The electronics on top of a drone's hub need a cover. Datum: hub centre at the height of the arm axes; x forward, z up, in mm.

Three posts tapped M3 carry it: one at (-78, 0) with its top at z = 50, and two at (78, ±54) with tops at z = 38. The hub plate's upper face is at z = 18. The tallest item, a flight controller of 84 x 44 mm centred at x = 12, reaches z = 68.3 with its plugs, and its leads need some 10 mm more. Lead loops lie on the plate out to 80 mm each side.

On top, near x = 19, goes a stick-on satellite receiver, 50 mm across and 32 g. Its lead runs rearward and must get inside with its plug on, 8.8 x 3.2 mm.

The boards give off heat. Flights are outdoors in dry weather. It comes off for service. We make 25 a year.

At 25 a year a shell of this size can't carry a mould, so it is printed in PA12 powder and painted. The wall is 1.5 mm.

The top is flat at z = 82, which leaves 12 mm inside over the plugs for their leads and gives the receiver a level seat. The rest is made of flat facets, with the outer edges rounded by 3 mm; the folds stiffen the thin wall.

The posts end well below the top, so the shell dips to them: a valley at the rear, and a pocket at each front post. The wall rests straight on the post tops, with 3.8 mm holes that allow for print tolerance, and short screws will do.

A ramp leads from the top down into the valley. Its 10 mm hole passes the receiver's plug, whose diagonal is 9.4 mm.

The rim stays at z = 25. Air enters through the 7 mm gap over the plate and leaves by three slots in each flank.

The part in CadQuery (millimetres):

```python
"""Canopy."""

import cadquery as cq

M3_CLEAR = 3.4
PLATE_T, PLATE_GAP = 2, 32
PLATE_OUT = PLATE_GAP / 2 + PLATE_T
CANOPY_WALL, CANOPY_BLEND, CANOPY_RIM, CANOPY_TOP = 1.5, 3, 25, 82
REAR_POST, FRONT_POST, POST_L = (-78, 0), (78, 54), 20  # the front ones stand on studs that are flush under the top plate
REAR_SEAT, FRONT_SEAT = PLATE_OUT + PLATE_GAP + CANOPY_WALL, PLATE_OUT + POST_L + CANOPY_WALL
TAIL, RIM_REAR, RIM_MID, RIM_FRONT, RIM_NOSE = [(x, y, CANOPY_RIM) for x, y in ((-120, -38), (-60, -96), (59, -91), (114, -43), (139, -8))]
TAIL_PEAK, TAIL_INNER, NOTCH_FOOT = (-100, -36, 69), (-103, -30, 66), (-91, -13, CANOPY_RIM)
SHOULDER_REAR, SHOULDER_MID, SHOULDER_FRONT = (-64, -74, 62), (5, -66, 71), (40, -76, 52)
TOP_REAR, TOP_FRONT, BROW, NOSE = (-16, -25, CANOPY_TOP), (51, -20, CANOPY_TOP), (95, -37, 60), (124, -11, 47)
VALLEY_REAR, VALLEY_FRONT = (-86, -14, REAR_SEAT), (-65, -12, REAR_SEAT)
POCKET_INNER, POCKET_FRONT, POCKET_BACK, POCKET_OUTER = [(x, y, FRONT_SEAT) for x, y in ((80, -40), (106, -40), (67, -51), (59, -77))]
POCKET_TOP, POCKET_SIDE = (65, -40, 67), (44, -57, 63)
VENTS, VENT_X, VENT_Z, VENT_STEP, VENT_L, VENT_W, VENT_ANGLE = 3, -28.5, 44.5, (7.3, 2.2), 21, 2.6, -41
GROMMET_X = -41
GROMMET_HOLE = 10
FRONT_POSTS = [FRONT_POST, (FRONT_POST[0], -FRONT_POST[1])]


def left(corner):
    return corner[0], -corner[1], corner[2]


def level(z):
    """The horizontal plane at height z."""
    return cq.Plane(cq.Vector(0, 0, z), cq.Vector(1, 0, 0), cq.Vector(0, 0, 1))


def facet(a, b, c):
    """The plane through three corners, facing up and out."""
    a, b, c = cq.Vector(*a), cq.Vector(*b), cq.Vector(*c)
    normal = (b - a).cross(c - a)
    return cq.Plane(a, b - a, normal if normal.z > 0 else normal * -1)


def facets(*corners):
    """The planes through each three corners, and their mirror images on the left."""
    return [facet(*three) for three in corners] + [facet(*map(left, three)) for three in corners]


def above(plane, inset):
    """A block that fills the space above a plane moved in by inset."""
    return cq.Workplane(plane).workplane(offset=-inset).box(1200, 1200, 1200, centered=(True, True, False))


def canopy_recess(planes, inset):
    recess = cq.Workplane("XY").box(400, 400, 300)
    for plane in planes:
        recess = recess.intersect(above(plane, inset))
    return recess


RAMP = facet(TOP_REAR, left(TOP_REAR), VALLEY_FRONT)
RAMP_RISE = (CANOPY_TOP - REAR_SEAT) / (TOP_REAR[0] - VALLEY_FRONT[0])
GROMMET_AT = cq.Plane(
    cq.Vector(GROMMET_X, 0, REAR_SEAT + (GROMMET_X - VALLEY_FRONT[0]) * RAMP_RISE), cq.Vector(0, 1, 0), RAMP.zDir
)


def canopy_body(inset):
    """The solid under the canopy's facets, moved in by inset."""
    hull = [level(CANOPY_TOP), facet(TOP_FRONT, left(TOP_FRONT), NOSE), facet(NOSE, left(NOSE), RIM_NOSE),
            *facets((RIM_REAR, RIM_MID, SHOULDER_MID), (TAIL, RIM_REAR, SHOULDER_REAR), (TAIL, TAIL_PEAK, TAIL_INNER),
                    (SHOULDER_REAR, SHOULDER_MID, TOP_REAR), (SHOULDER_MID, SHOULDER_FRONT, TOP_FRONT), (BROW, RIM_FRONT, RIM_NOSE))]
    notch = [facet(NOTCH_FOOT, left(NOTCH_FOOT), VALLEY_REAR), *facets((TAIL, TAIL_INNER, NOTCH_FOOT))]
    valley = [level(REAR_SEAT), RAMP, *facets((TAIL_PEAK, TOP_REAR, VALLEY_REAR))]
    wall, cheek = facets((POCKET_INNER, POCKET_FRONT, BROW)), facets((RIM_MID, RIM_FRONT, POCKET_OUTER))
    back, flank = facets((POCKET_INNER, POCKET_BACK, POCKET_TOP)), facets((POCKET_BACK, POCKET_OUTER, POCKET_SIDE))
    recesses = [notch, valley, *zip(wall, cheek), *[(level(FRONT_SEAT), *sides) for sides in zip(wall, back, flank)]]

    body = cq.Workplane("XY", origin=(0, 0, CANOPY_RIM - inset)).box(320, 240, CANOPY_TOP, centered=(True, True, False))
    for plane in hull:
        body = body.cut(above(plane, inset))
    body = body.edges("not <Z").fillet(CANOPY_BLEND - inset)
    for planes in recesses:
        body = body.cut(canopy_recess(planes, inset))
    return body


outer, inner = canopy_body(0), canopy_body(CANOPY_WALL)
vents = (
    cq.Workplane("XZ")
    .pushPoints([(VENT_X + k * VENT_STEP[0], VENT_Z + k * VENT_STEP[1]) for k in range(VENTS)])
    .slot2D(VENT_L, VENT_W, VENT_ANGLE)
    .extrude(-RIM_REAR[1], both=True)
)
rear_hole = (
    cq.Workplane("XY", origin=(0, 0, REAR_SEAT))
    .pushPoints([REAR_POST])
    .circle(M3_CLEAR / 2 + 0.2)
    .extrude(-2 * CANOPY_WALL)
)
front_holes = (
    cq.Workplane("XY", origin=(0, 0, FRONT_SEAT))
    .pushPoints(FRONT_POSTS)
    .circle(M3_CLEAR / 2 + 0.2)
    .extrude(-2 * CANOPY_WALL)
)
grommet_hole = cq.Workplane(GROMMET_AT).circle(GROMMET_HOLE / 2).extrude(-2 * CANOPY_WALL)

result = outer.cut(inner).cut(vents).cut(rear_hole).cut(front_holes).cut(grommet_hole)
```
